- Closes the back of a hip drive and shelters its driver board and plugs.
- Datum: the drive's rear face, 110 mm across, and its axis; 0° is the plug side, which points up within 25°.
- Four M2.5 threads on a 105 mm circle, at 42°, 120°, 240° and 318°, are for this part. Four screw heads at 80°, 160°, 200° and 280° belong to the drive.
- Two power plugs, 15.5 x 8.2 mm, lie 16.5 mm either side of 0°, reaching 12.3 mm high. Two smaller CAN plugs lie between them, 4 mm either side of 0°.
- Two cable bundles leave through square grommets of 14.9 mm, centred 69.5 mm out and 11 mm aside. A separate floor closes the outlet below, with one 2.9 mm screw at 69.5 mm.
- A 9 mm cable loop must be tied to the back, 37 mm from the axis: at 110° on one side of the robot, at -110° on the other.
- Rain and road dust; sixty a year.

The cover needs a hood, tie points and screw recesses in one thin part, so it is printed in PA12 powder.

The drum is 17 mm high with 2 mm walls. At its four screws it is cut down to 2 mm tabs, and it is notched round the drive's own screw heads. The rim is bedded in silicone.

Toward the plugs a hood reaches 19 mm beyond the drive. Its passage is 14.5 mm high: that clears the 12.3 mm plugs and squeezes the grommets by 0.4 mm, which seals them in the hood. It does not seal the bundles: two 4.5 mm wires and a 2.8 mm data cable leave some 40% of a 9 mm bore open, and the hood points up into the rain. Each bundle must be filled with silicone where it passes its grommet. A hole in its roof takes the floor's screw.

Two arches on the back take cable ties, one at each angle, so the same cover fits both sides of the robot. Water that still gets in, or condenses, leaves by a notch 3 mm wide and 1.5 mm high opposite the hood. That is up to 25° from the lowest point, so some 4 mm of water can stay below it. The notch also lets the drive breathe. Shallow nested grooves, 0.8 mm deep, mark the back.

CAD program (CadQuery, mm):

```python
"""Roll drive cover."""

import math
import cadquery as cq

CLEAR = {2: 2.4, 2.5: 2.9, 3: 3.4, 4: 4.5, 5: 5.5, 6: 6.6, 8: 9}
CAP_HEAD = {2: (3.8, 1.5), 2.5: (4.5, 2), 3: (5.5, 2.5), 4: (7, 3), 5: (8.5, 4), 6: (10, 5), 8: (13, 6)}  # head, key

PLUG_BAY_X, PLUG_BAY_W, PLUG_BAY_H = 30, 54, 14.5
GLAND_Y = 11
GLAND_BACK = 4.5
ROLL_BRIDGE = (37, 110)  # radius and angle on the roll drive's cover
TIE_H = 4
COVER_RIBS = (5.5, 2.5)  # pitch and groove
ROLL_CLOCK = 25

od, top, half = 110, 17, PLUG_BAY_W / 2
small = 2.5  # cover and board screws
cover_circle = (od + 100) / 2
cover_angles = (42, 120, 240, 318)
shield_angles = (80, 160, 200, 280)
hood = 19  # how far it stands out from the drive
wall, edge = 2, 7
notch, tip = CAP_HEAD[small][0] / 2 + 0.3, od / 2 + hood


def polar(r, angle):
    return r * math.cos(math.radians(angle)), r * math.sin(math.radians(angle))


def notches(angles, r, start):
    """Slots from the screws out through the rim, up to the top."""
    inner, outer = cover_circle / 2, od / 2 + 1
    slots = cq.Workplane("XY", origin=(0, 0, start))
    for a in angles:
        slots = slots.moveTo(*polar((inner + outer) / 2, a)).slot2D(outer - inner + 2 * r, 2 * r, a)
    return slots.extrude(top - start)


def chevrons(field, pitch, width, count, depth):
    """A set of nested slots, whose tips point to the middle; the innermost is an open eye."""
    def corner(a, radius):
        return cq.Workplane("XY").box(field, field, depth, centered=False).edges("|Z").fillet(radius).translate((a, a, 0))

    starts = [(pitch - width) / 2 + k * pitch for k in range(count + 1)]
    slots = corner(starts[-1], 2)
    for a in starts[:-1]:
        slots = slots.union(corner(a, 7).cut(corner(a + width, 7 - width)))
    return slots.intersect(cq.Workplane("XY").circle(field / 2).extrude(depth))


def tie_bridge():
    """An arch for a cable tie."""
    arch = cq.Workplane("XY").box(8, 6, TIE_H + 1, centered=(True, True, False)).edges("|Y").fillet(0.8).translate((0, 0, -1))
    return arch.cut(cq.Workplane("XY", origin=(0, 0, 1)).box(4.4, 8, TIE_H - 2.4, centered=(True, True, False)))


room = (
    cq.Workplane("XY")
    .circle(od / 2 - wall)
    .extrude(top - wall)
    .faces(">Z")
    .chamfer(edge - 1)
    .cut(notches(cover_angles + shield_angles, notch + 1.1, 0))
)

part = cq.Workplane("XY").circle(od / 2).extrude(top).faces(">Z").chamfer(edge)

side, rim = half + 4, od / 2
hood_body = (
    cq.Workplane("XY")
    .polyline([(PLUG_BAY_X, -side), (rim - 4, -side), (tip, -22), (tip, 22), (rim - 4, side), (PLUG_BAY_X, side)])
    .close()
    .extrude(top - 1)
    .edges("|Z")
    .filter(lambda e: abs(e.Center().x - (rim - 4)) < 0.1)
    .fillet(8)
    .edges("|Z and >X")
    .fillet(3)
)
jamb = GLAND_Y + PLUG_BAY_H / 2
throat = [(PLUG_BAY_X, half), (od / 2 - 4, half), (tip - 13, 23), (tip - 8, jamb), (tip - 1, jamb), (tip + 1, jamb + 2)]
part = (
    part.union(hood_body)
    .cut(cq.Workplane("XY").polyline([(x, -y) for x, y in throat] + throat[::-1]).close().extrude(PLUG_BAY_H))
    .cut(cq.Workplane("XY", origin=(tip - GLAND_BACK, 0, top - 3)).circle(CLEAR[3] / 2).extrude(2))
)

part = (
    part.cut(room)
    .cut(notches(cover_angles, notch, 2))
    .cut(notches(shield_angles, notch, 0))  # round the end shield's screws
    .cut(
        cq.Workplane("XY")
        .pushPoints([polar(cover_circle / 2, a) for a in cover_angles])
        .circle((small + 0.3) / 2)
        .extrude(2)
    )
)

field = od - 2 * edge - 14
grooves = chevrons(field, *COVER_RIBS, round(0.27 * field / COVER_RIBS[0]), 0.8).translate((0, 0, top - 0.8))
for turn in range(45, 360, 90):
    part = part.cut(grooves.rotate((0, 0, 0), (0, 0, 1), turn))

for k in (1, -1):
    x, y = polar(ROLL_BRIDGE[0], k * ROLL_BRIDGE[1])
    part = part.union(tie_bridge().rotate((0, 0, 0), (0, 0, 1), k * (180 - ROLL_CLOCK)).translate((x, y, top)))

# drain and breather, underneath
part = part.cut(cq.Workplane("XY", origin=(-od / 2 - 1, -1.5, 0)).box(wall + 2, 3, 1.5, centered=False))

result = part
```
